A slurry pump has an aluminium bearing housing above its casing. Something must stand between them, to keep the slurry off the aluminium, hold the shaft seal's fixed ring and close the oil chamber above. Datum: the casing's top face, on the shaft axis.

- Below: a 90 mm bore in the casing, sealed by an O-ring of 3 mm cord. The impeller's hub ends 25 mm down.
- Above: the housing's foot sits 4 mm up, 148 mm across, with a 75 mm bore for another such O-ring.
- Four M8 screws on a 126 mm circle pass from housing to casing.
- The seal's fixed ring is 40 mm across and 10 mm high, and stands on the datum plane. Its rotating half, also 40 mm, runs below.
- The shaft is 25 mm.

Pressure is 2.5 bar with abrasive silt. Make 40 a year.

Grit would soon cut through a coating on aluminium, so the wall that meets the slurry is stainless 420, bought quenched and tempered. Every surface is round, so it is turned from hollow bar in two set-ups and then drilled.

A 148 mm flange, 4 mm thick, is clamped between housing and casing. It can be thin because it is held on both faces: 2.5 bar on the 90 mm spigot lifts with 1.6 kN, or 400 N a screw. Spigots 10 mm long reach down into the casing and up into the housing, each with an O-ring groove, so one piece centres both.

Below the datum the bore is 56 mm, leaving 8 mm round the rotating seal for silt to wash out. Above it, a 40 mm pocket 10 mm deep grips the fixed ring, and a 34 mm opening lets the shaft through to the oil.

The part in build123d (millimetres):

```python
"""Seal plate. z runs up the shaft axis; the brief's datum, the casing's top face, lies at z = 82 (VOLUTE_TOP)."""

import math
from build123d import *

CLEAR = {3: 3.4, 5: 5.5, 6: 6.6, 8: 9, 10: 11, 12: 13.5}
TIGHT = 0.015
RING_GROOVE = 4.15
RING_DEPTH = 2.35
RING_LAND = 2.5
SPIGOT = 10
VOLUTE_TOP = 82
HOUSING_D, HOUSING_FOOT = 148, VOLUTE_TOP + 4  # it stands on the seal plate's rim
CHAMBER_SPIGOT = 75
HOUSING_SPIGOT = 90
HOUSING_CIRCLE = 126


def sin(a): return math.sin(math.radians(a))


def cos(a): return math.cos(math.radians(a))


def polar(r, a): return r * cos(a), r * sin(a)


def circle_of(d, count, first=0): return [polar(d / 2, first + 360 * k / count) for k in range(count)]


HOUSING_HOLES = circle_of(HOUSING_CIRCLE, 4)


def outline(points, plane=Plane.XY):
    """A closed outline; a third number rounds that corner."""
    with BuildSketch(plane) as sketch:
        Polygon(*[p[:2] for p in points], align=None)
        for x, y, *radius in points:
            if radius and radius[0]:
                fillet(sketch.vertices().sort_by_distance((x, y, 0))[0], radius[0])
    face = sketch.sketch.face()
    return face if face.normal_at().dot(plane.z_dir) > 0 else -face


def half_section(points):
    """Radius and height round a turned piece; a third number chamfers that corner."""
    corners = []
    for before, here, after in zip(points[-1:] + points[:-1], points, points[1:] + points[:1]):
        corner = Vector(here[:2])
        ways = [(Vector(p[:2]) - corner).normalized() * here[2] for p in (before, after)] if len(here) > 2 else [Vector()]
        corners += [tuple(corner + way)[:2] for way in ways]
    return outline(corners, Plane.XZ)


def ring_groove(d, z):
    """Corners of an O-ring groove in a spigot for a bore d, rising from z."""
    return [(d / 2 - 0.05, z), (d / 2 - RING_DEPTH, z), (d / 2 - RING_DEPTH, z + RING_GROOVE), (d / 2 - 0.05, z + RING_GROOVE)]


low, high, seat = HOUSING_SPIGOT / 2 - 0.05, CHAMBER_SPIGOT / 2 - 0.05, 20 - TIGHT
nose, top = VOLUTE_TOP - SPIGOT, HOUSING_FOOT + SPIGOT
with BuildPart() as piece:
    revolve(half_section([(28, nose, 1), (low, nose, 0.8), *ring_groove(HOUSING_SPIGOT, nose + RING_LAND), (low, VOLUTE_TOP), (HOUSING_D / 2, VOLUTE_TOP, 0.5), (HOUSING_D / 2, HOUSING_FOOT, 0.5), (high, HOUSING_FOOT),
                          *ring_groove(CHAMBER_SPIGOT, top - RING_LAND - RING_GROOVE), (high, top, 0.8), (17, top, 1), (17, VOLUTE_TOP + 10), (seat, VOLUTE_TOP + 10), (seat, VOLUTE_TOP, 1), (28, VOLUTE_TOP)]))
    with Locations([(*p, HOUSING_FOOT) for p in HOUSING_HOLES]):
        Hole(CLEAR[8] / 2)

result = piece.part
```
